All leads and spare pipe ports of a cubic vacuum box pass through its right wall. Sizes are from the middle of the cube's 430 mm face, seen from outside.

- The wall fits between four plates and is welded to their inner faces: 205 mm to the left and above, 207 mm to the right and below.
- Eight connectors at 28 and 84 mm either side of the middle, in rows 65 and 120 mm up. Each has a 24 mm barrel with locking pins that reach out to 26 mm, a 54 mm flange, an O-ring 46 × 2 mm, and four M3 screws on a 28 mm square inside that ring.
- Eight pipe stubs with 20 mm tubes, at 50 and 150 mm either side, 75 and 160 mm down.
- A 35 mm square stiffening tube is welded across the middle outside.
- Load: 0.101 MPa from outside.
- The connector seats must be flat after welding.
- Yearly need: 40.

A flat plate with sixteen large holes calls for laser cutting, here in 8 mm 304. The thirty-two 3.4 mm screw holes are less than half as wide as the plate is thick, too small to laser cleanly, so they are drilled. All four edges butt on neighbours, so all are bevelled 45° inside, down to a 2 mm root.

The stiffener halves the span to about 206 mm, and a clamped strip that long sees 0.5 × 0.101 × 206² / 8² = 33 MPa. A row of 27 mm connector holes leaves 29 mm of every 56 mm, in plate thinned to 7.5 mm. That raises the figure to about 74 MPa, still well below yield.

The 27 mm holes clear the barrels' locking pins by 0.5 mm. Stub holes are 20.4 mm, a 0.2 mm gap a side for welding.

Welding distorts the plate, so one area of 228 × 115 mm is milled 0.5 mm deep afterwards. It covers all eight flanges and gives their O-rings one flat seat.

CAD program (OpenSCAD, mm):

```openscad
// Port wall.

$fn = 96;

CUBE = 430;
WALL = 8;
WINDOW_WALL = 10;
ROOT_FACE = 2;  // an edge that butts on another plate is bevelled 45 degrees inside, down to this
OUT = CUBE / 2;
IN = OUT - WALL;
WINDOW_IN = OUT - WINDOW_WALL;
PORT_PLATE = [-WINDOW_IN, -IN, IN, WINDOW_IN];  // left, bottom, right, top
WELD_PLAY = 0.4;  // of a spigot in its hole
KF_TUBE = 20;
SIDE_PORTS = [for (v = [-75, -160], u = [-150, -50, 50, 150]) [u, v]];
PORT_HOLE = KF_TUBE + WELD_PLAY;
CONNECTOR_ROWS = [120, 65];
CONNECTORS = [for (v = CONNECTOR_ROWS, i = [-1.5, -0.5, 0.5, 1.5]) [i * 56, v]];
FACING = [228, 115];  // one milled seat for all their O-rings
FACING_R = 20;
FACING_UP = (CONNECTOR_ROWS[0] + CONNECTOR_ROWS[1]) / 2;
FACING_DEPTH = 0.5;
BARREL_HOLE = 27;
CONNECTOR_SCREWS = [for (u = [-14, 14], v = [-14, 14]) [u, v]];
M3_CLEAR = 3.4;
eps = 0.01;

// The top face lies at z = 0; the edges below are bevelled for welding.
module plate(outline, thickness = WALL) {
    size = [outline[2] - outline[0], outline[3] - outline[1]];
    bevel = thickness - ROOT_FACE;
    translate([outline[0], outline[1], 0])
        hull() {
            translate([0, 0, -ROOT_FACE])
                cube([size[0], size[1], ROOT_FACE]);
            translate([bevel, bevel, -thickness])
                cube([size[0] - 2 * bevel, size[1] - 2 * bevel, thickness]);
        }
}

module rounded_rectangle(size, r) {
    offset(r = r)
        square([size[0] - 2 * r, size[1] - 2 * r], center = true);
}

module holes() {
    for (p = SIDE_PORTS)
        translate(p) circle(d = PORT_HOLE);
    for (p = CONNECTORS)
        translate(p) {
            circle(d = BARREL_HOLE);
            for (s = CONNECTOR_SCREWS)
                translate(s) circle(d = M3_CLEAR);
        }
}

difference() {
    plate(PORT_PLATE);
    translate([0, 0, -WALL - eps])
        linear_extrude(WALL + 2 * eps)
            holes();
    translate([0, FACING_UP, -FACING_DEPTH])
        linear_extrude(FACING_DEPTH + eps)
            rounded_rectangle(FACING, FACING_R);
}
```
